In a prosthetic hand's gearhead, a roller lock lets the motor turn the output shaft either way but jams when the load tries to turn it back; this is the lock's inner member. Around it is a hardened 14.4 mm race with three pairs of 2 × 3 mm rollers, centred at 60, 180 and 300 degrees, each roller standing 20 degrees from its pair's centre with a 1.6 mm spring between the two, while three 2 mm drive pins at 4.5 mm radius (0, 120 and 240 degrees) must move about 0.5 mm either way before they push it, inside claws of 11.4 mm inner diameter. It drives a 3.9 mm stub with flats 3.0 mm apart, has 3.25 mm of length, must hold 0.64 N m in grease with a friction of 0.10 to 0.13, and is needed 1,200 times a year.

Jamming depends on the wedge between race and cam. The roller holds if friction exceeds the tangent of half the wedge angle. Ten degrees needs 0.087, below the grease's 0.10; twelve would need 0.105 and could slip. So each roller gets its own flat, 5.11 mm from the axis, six in all. A flat that is 0.005 mm out moves the wedge by about 0.3 degrees, so the flats are ground to that after hardening.

At 0.64 N m each of three working rollers presses with 0.64 / (3 × 0.0072 × 0.0875) = 339 N. Over 3 mm that is about 2,000 MPa of contact pressure, which calls for hardened 100Cr6.

The cam is milled 3 mm thick, as long as the rollers, and 11.1 mm across to pass the claws. Three 3 mm notches give the pins their 0.5 mm each way. Three further flats at 4.95 mm clear the springs. The bore has 0.1 mm of play on the stub, so the cam floats and the rollers share the load.

The model, in OpenSCAD:

```openscad
// Lock cam.

$fn = 96;
eps = 0.01;

KEY_PLAY = 0.1;  // of a piece that is driven by two flats

// three stages of 4 to 1
PLANETARY_M = 0.3;
SUN_Z = 15;
RING_Z = 45;
PLANETS = 3;
PLANET_Z = (RING_Z - SUN_Z) / 2;
ORBIT = PLANETARY_M * (SUN_Z + PLANET_Z) / 2;
LOCK_BORE = 14.4;
ROLLER_D = 2;
ROLLER_ORBIT = (LOCK_BORE - ROLLER_D) / 2;
ROLLER_SPREAD = 20;  // degrees from the middle of a pair
WEDGE = 10;  // degrees of the wedge
CAM_D = 11.1;
CAM_T = 3;
CAM_NOTCH = 3;
CAM_SPRING_FLAT = 4.95;
CAM_FLAT = ROLLER_ORBIT * cos(WEDGE) - ROLLER_D / 2;
// the cam floats on the output shaft, so that its rollers share the load and spare the bearings
CAM_STUB = 3.9;
CAM_STUB_FLATS = 3;

PIN_ANGLES = [for (i = [0 : PLANETS - 1]) i * 360 / PLANETS];
PAIR_ANGLES = [for (a = PIN_ANGLES) a + 180 / PLANETS];
WEDGE_ANGLES = [for (a = PAIR_ANGLES, way = [-1, 1]) a + way * (ROLLER_SPREAD - WEDGE)];
CAM_BORE = CAM_STUB + KEY_PLAY;
CAM_BORE_FLATS = CAM_STUB_FLATS + KEY_PLAY;

// A circle with two flats, which face +x and -x.
module flatted(diameter, flats) {
    intersection() {
        circle(d = diameter);
        square([flats, 2 * diameter], center = true);
    }
}

// Everything beyond a flat at each of the angles.
module beyond_flats(flat, angles) {
    for (a = angles)
        rotate(a) translate([flat, -CAM_D / 2]) square(CAM_D);
}

module lock_cam_outline(flat = CAM_FLAT) {
    difference() {
        circle(d = CAM_D);
        beyond_flats(flat, WEDGE_ANGLES);
        beyond_flats(CAM_SPRING_FLAT, PAIR_ANGLES);
        for (a = PIN_ANGLES)
            rotate(a) hull()
                for (x = [ORBIT, ORBIT + CAM_NOTCH])
                    translate([x, 0]) circle(d = CAM_NOTCH);
    }
}

difference() {
    linear_extrude(CAM_T) lock_cam_outline();
    translate([0, 0, -eps])
        linear_extrude(CAM_T + 2 * eps) flatted(CAM_BORE, CAM_BORE_FLATS);
}
```
